This part houses the piston of an air-driven scissor and holds its blades; 1,200 a year. Measure from its rear face and the piston's axis. A 30 mm piston works between 11 and 51 mm at up to 6 bar, 9 bar in proof. An M32 x 1 cap with a 30 x 1.5 O-ring closes the rear, its spigot reaching 11 mm in. A 16.04 mm rod bush, 15 mm long, has its flange seat at 54 mm, and a rod with flats 4.8 and 3.8 mm off the axis passes through it.

The blade shank, 9.5 mm wide, carries a 5.97 mm tenon from 77.2 to 84.5 mm, 13 mm above the axis. A 4 mm pin with an M3 end crosses it at 104 mm and an M3 screw bears on it at 96.5 mm, both 12 mm above. The blades' pivot, with a 12 mm washer, is at 114.5 mm, 8.5 mm below. The moving blade's tail, 9.5 mm wide, swings under the shank; at its widest opening its nose reaches back to 79.7 mm, 3.8 mm below the axis. The tenon pushes with 466 N, the pin with 716 N. Brackets take four M4 screws on 28 x 30 mm on any side, within a 40 mm square.

Cylinder and blade seat have to stay in line, so I make them in one piece from 36 mm square 6061-T6 bar. The bore, cap thread and bush seat are turned in one chucking; the rest is milled.

A 30 mm bore leaves 3 mm of wall, and 1.5 mm beside the M4 drillings. Holes from adjoining faces would meet in the corners, so the top and bottom patterns sit 5 mm further forward than those on the sides.

Ahead of 64 mm the body narrows to a 26 mm nose through a 10 mm radius. A 10 mm slot takes the shank, with a 6 mm reamed seat, 5 mm deep, in its end wall. That seat and the pin, 24 mm apart, carry the blades. Behind the slot, a guide 9 mm wide and off centre accepts the rod's flats one way up only. The nose is cut back at 55 degrees; left square at 109 mm, it would foul the pivot's washer by 0.5 mm.

The part in CadQuery (millimetres):

```python
"""Body. Cylinder and forked nose in one, with the bore along x."""

from math import radians, sqrt, tan
import cadquery as cq

SIDE = 36
AXIS_Z = SIDE / 2
BODY_L = 109
SQUARE_L = 64
NOSE_W = 26
NOSE_BLEND_R = 10
NOSE_TIP_H = 10
NOSE_SLANT = 55
SLANT_X = BODY_L - (SIDE - NOSE_TIP_H) / tan(radians(NOSE_SLANT))
BLEND_X = SQUARE_L + sqrt(NOSE_BLEND_R**2 - (NOSE_BLEND_R - (SIDE - NOSE_W) / 2) ** 2)
SLOT_W = 10
SLOT_X = 82
EDGE_BREAK = 0.4
LEAD_IN = 0.5
M3 = (3, 0.5)
M4 = (4, 0.7)
CAP_THREAD = (32, 1)
DRILL_POINT = 140
MOUNT_ACROSS, MOUNT_ALONG = 28, 30
MOUNT_SIDE_X, MOUNT_TOP_X = 18, 23
MOUNT_THREAD_L, MOUNT_DRILL_L = 5.5, 7
MOUNT_SINK_D = 4.6
MOUNT_FACES = [(cq.Plane(origin=(0, y * SIDE / 2, z * SIDE / 2), xDir=(1, 0, 0), normal=(0, y, z)), first_x)
               for y, z, first_x in ((0, 1, MOUNT_TOP_X), (-1, 0, MOUNT_SIDE_X),
                                     (0, -1, MOUNT_TOP_X), (1, 0, MOUNT_SIDE_X))]
TENON_D = 6
TENON_Z = 31
TENON_SEAT_L = 5
SEAT_Z = 30
PIN_X, PIN_D = 104, 4
PIN_SHOULDER_Y = -8
LOCK_X = 96.5
SMALL_LEAD_IN = 0.3
BORE = 30
BORE_L = 54
MOUTH_D, MOUTH_L = 32.5, 3  # land for the cap's O-ring
THREAD_END_X, RELIEF_D, RELIEF_L = 12, 32.4, 2
SEAL_RAMP_L = 1.5
BUSH_D = 16
BUSH_L = 15
BUSH_SEAT_X = BORE_L + BUSH_L + 1
BUSH_DRILL_D, BUSH_DRILL_X = 15.5, BUSH_SEAT_X + 1
POCKET_X, POCKET_Z, POCKET_H, POCKET_R = 78.5, 17, 19, 4.3  # the slot runs on inside, round the tail's nose
GUIDE_X, GUIDE_W = BUSH_SEAT_X + 0.5, 9  # off centre, so that it takes the rod's flats one way up only


def half_section(points, plane="XZ"):
    """Sketch of half a turned section; for the bore, the points are (x, radius)."""
    return cq.Workplane(plane).polyline(points).close()


def point_length(d):
    return d / 2 / tan(radians(DRILL_POINT / 2))


def mount_spots(first_x):
    """One face's holes: (x, offset from the middle of the face)."""
    return [(first_x, -MOUNT_ACROSS / 2), (first_x, MOUNT_ACROSS / 2),
            (first_x + MOUNT_ALONG, MOUNT_ACROSS / 2), (first_x + MOUNT_ALONG, -MOUNT_ACROSS / 2)]


half = SIDE / 2
# Plan: the square part blends into the nose
body = (
    cq.Workplane("XY", origin=(0, 0, -half))
    .moveTo(0, -half)
    .lineTo(SQUARE_L, -half)
    .radiusArc((BLEND_X, -NOSE_W / 2), NOSE_BLEND_R)
    .lineTo(BODY_L, -NOSE_W / 2)
    .lineTo(BODY_L, NOSE_W / 2)
    .lineTo(BLEND_X, NOSE_W / 2)
    .radiusArc((SQUARE_L, half), NOSE_BLEND_R)
    .lineTo(0, half)
    .close()
    .extrude(SIDE)
)
# Slant that clears the pivot
body = body.cut(
    cq.Workplane("XZ", origin=(0, half, 0))
    .polyline([(SLANT_X, -half), (BODY_L, -half), (BODY_L, half - NOSE_TIP_H)])
    .close()
    .extrude(SIDE)
)
obtuse = (cq.selectors.BoxSelector((SQUARE_L - 1, -SIDE, -1), (BLEND_X + 1, SIDE, 1))
          + cq.selectors.BoxSelector((1, -1, -SIDE), (BODY_L + 1, 1, half - 1)))
body = body.edges(-obtuse).chamfer(EDGE_BREAK)
# Seal land, cap thread, relief, bore and bush seat
thread_r, core_r = CAP_THREAD[0] / 2, (CAP_THREAD[0] - CAP_THREAD[1]) / 2
ramp_x = THREAD_END_X + RELIEF_L
body = body.cut(
    half_section([
        (0, 0), (0, MOUTH_D / 2 + SMALL_LEAD_IN), (LEAD_IN, MOUTH_D / 2), (MOUTH_L, MOUTH_D / 2),
        (MOUTH_L + MOUTH_D / 2 - thread_r, thread_r), (THREAD_END_X, thread_r), (THREAD_END_X, RELIEF_D / 2),
        (ramp_x, RELIEF_D / 2), (ramp_x, core_r), (ramp_x + SEAL_RAMP_L, BORE / 2), (BORE_L, BORE / 2),
        (BORE_L, BUSH_D / 2 + LEAD_IN), (BORE_L + LEAD_IN, BUSH_D / 2), (BUSH_SEAT_X, BUSH_D / 2),
        (BUSH_SEAT_X, BUSH_DRILL_D / 2), (BUSH_DRILL_X, BUSH_DRILL_D / 2), (BUSH_DRILL_X, 0)], "XY")
    .revolve(360, (0, 0, 0), (1, 0, 0))
)
# Blade slot, its pocket for the tail, and the guide for the rod's flats
body = body.cut(cq.Workplane("YZ", origin=(SLOT_X, 0, 0)).rect(SLOT_W, SIDE).extrude(BODY_L - SLOT_X))
for floor_x, width in ((POCKET_X, SLOT_W), (GUIDE_X, GUIDE_W)):
    body = body.cut(
        cq.Workplane("YZ", origin=(floor_x, (width - SLOT_W) / 2, POCKET_Z - AXIS_Z))
        .rect(width, POCKET_H)
        .extrude(SLOT_X - floor_x)
        .edges("|X")
        .fillet(POCKET_R)
    )
# Reamed seat for the shank's tenon
body = (
    body.copyWorkplane(cq.Workplane("YZ", origin=(SLOT_X, 0, 0)))
    .pushPoints([(0, TENON_Z - AXIS_Z)])
    .cskHole(TENON_D, TENON_D + 2 * SMALL_LEAD_IN, 90, TENON_SEAT_L)
)
# Lead-in for the shank
body = body.cut(
    cq.Workplane("XY", origin=(BODY_L, 0, 0)).polygon(4, SLOT_W + 2 * EDGE_BREAK).extrude(half)
)
# Mounting holes
core = M4[0] - M4[1]
drill = (
    half_section([(0, 0), (core / 2, 0), (core / 2, -MOUNT_DRILL_L), (0, -MOUNT_DRILL_L - point_length(core))])
    .revolve(360, (0, 0, 0), (0, 1, 0))
    .val()
)
for face, first_x in MOUNT_FACES:
    body = (
        body.copyWorkplane(cq.Workplane(face))
        .pushPoints(mount_spots(first_x))
        .cskHole(M4[0], MOUNT_SINK_D, 90, MOUNT_THREAD_L)
    )
    body = (
        body.copyWorkplane(cq.Workplane(face))
        .pushPoints(mount_spots(first_x))
        .cutEach(lambda loc: drill.moved(loc), True)
    )
# Retaining pin: reamed from the far cheek, tapped in the near one. Lock screw: tapped in the far cheek
far_cheek = cq.Workplane(cq.Plane(origin=(0, NOSE_W / 2, SEAT_Z - AXIS_Z), xDir=(1, 0, 0), normal=(0, 1, 0)))
near_cheek = cq.Workplane("XZ", origin=(0, -NOSE_W / 2, SEAT_Z - AXIS_Z))
body = (
    body.copyWorkplane(far_cheek)
    .pushPoints([(PIN_X, 0)])
    .cskHole(PIN_D, PIN_D + 2 * SMALL_LEAD_IN, 90, NOSE_W / 2 - PIN_SHOULDER_Y)
)
for cheek, x in ((near_cheek, PIN_X), (far_cheek, LOCK_X)):
    body = (
        body.copyWorkplane(cheek)
        .pushPoints([(x, 0)])
        .cskHole(M3[0], M3[0] + 2 * SMALL_LEAD_IN, 90, NOSE_W / 2)
    )

result = body
```
